- Closes the rear of a tilting touch screen and keeps the display in its frame.
- Datum: middle of the screen, seen from the front; y up.
- Frame: 182 × 174 mm, 4 mm corners, with holes for 2.9 mm screws at (±70, −80), (±61, 80) and (±79, 80). Hinge leaves lie against this part and share the upper four. In the middle of the frame's lower edge is a finger groove to pull the screen by, 60 mm wide, 4 deep and open to the back.
- The display's cable socket is at (20, 45).
- A latch plunger pushes from behind at (63.5, −49) with up to 10 N.
- A fixed wall stands 4 mm behind. On it are four screw heads, 5.7 mm across and 1.65 high, at (±54, −69) and (±54, 56).
- The screen can be pushed back 1.3° about an axis at y = 91.5.
- Friction hinges hold the screen up, so weight counts.
- 300 a year.

Weight hangs on friction hinges here, so I choose aluminium: a 1.5 mm sheet of 5052 weighs 0.12 kg, where steel would weigh 0.36. It is laser-cut and tumbled, with no bends.

The sheet is 181 × 173 mm, half a millimetre inside the frame all round, so its edge can be felt only in the finger groove. There it stands 3.5 mm below the groove's roof, behind the fingertips, and the tumbling must leave it without a burr. Six 3.4 mm holes take the frame's screws, and the upper four clamp the hinge leaves through it. A slot of 20 × 12 mm lets the cable's plug in.

The lower two screw heads on the wall need care. They lie 160 mm below the hinge axis, so a push of 1.3° moves the sheet back 160 × sin 1.3° = 3.6 mm there. Only 0.4 mm of the gap is left, less than the heads' 1.65 mm. Holes of 8 mm let the heads in, with more than 1 mm all round. The upper two heads need no holes: 35.5 mm below the axis the sheet moves back only 0.8 mm, which leaves 3.2 mm. At the latch the sheet stays whole, so the plunger has a flat face to push on.

CAD program (FreeCAD, mm):

```python
"""Screen back."""

import FreeCAD as App
import Part
from FreeCAD import Vector

SHEET = 1.5
PLATE = 6
CLEAR = {3: 3.4, 4: 4.5, 5: 5.5}
BEZEL_W = 182
BEZEL_H = 174
BEZEL_R = 4
BEZEL_Z = 384
HINGE_X = 70
HINGE_HOLES = 18
HINGE_ARM = 11.5
HINGE_Z = 475.5
WELL_SCREW_Z = (315, 440)
HINGE_SCREW_X = [s * HINGE_X + h * HINGE_HOLES / 2 for s in (-1, 1) for h in (-1, 1)]
BACK_SCREWS = [(x, BEZEL_Z - HINGE_Z + HINGE_ARM) for x in (-HINGE_X, HINGE_X)]
SOCKET = (20, 45)
INNER = 51
SIDES = (-1, 1)


def slab(w, h, t, r, at=(0, 0)):
    """A rectangle with corners of radius r, extruded up from z = 0."""
    box = Part.makeBox(w, h, t, Vector(at[0] - w / 2, at[1] - h / 2, 0))
    return box.makeFillet(r, [e for e in box.Edges if e.BoundBox.ZLength > t / 2])


def holes(d, points):
    """Cylinders along z, to cut through holes."""
    return [Part.makeCylinder(d / 2, SHEET + 2, Vector(x, y, -1)) for x, y in points]


BEZEL_SCREWS = BACK_SCREWS + [(x, HINGE_Z - HINGE_ARM - BEZEL_Z) for x in HINGE_SCREW_X]

back = slab(BEZEL_W - 1, BEZEL_H - 1, SHEET, BEZEL_R)
back = back.cut(slab(20, 12, SHEET, 3, at=SOCKET))
back = back.cut(holes(CLEAR[3], BEZEL_SCREWS))
back = back.cut(holes(8, [(s * (INNER + PLATE / 2), WELL_SCREW_Z[0] - BEZEL_Z) for s in SIDES]))  # for screw heads, when the screen is pushed in

result = back
Part.show(result)
```
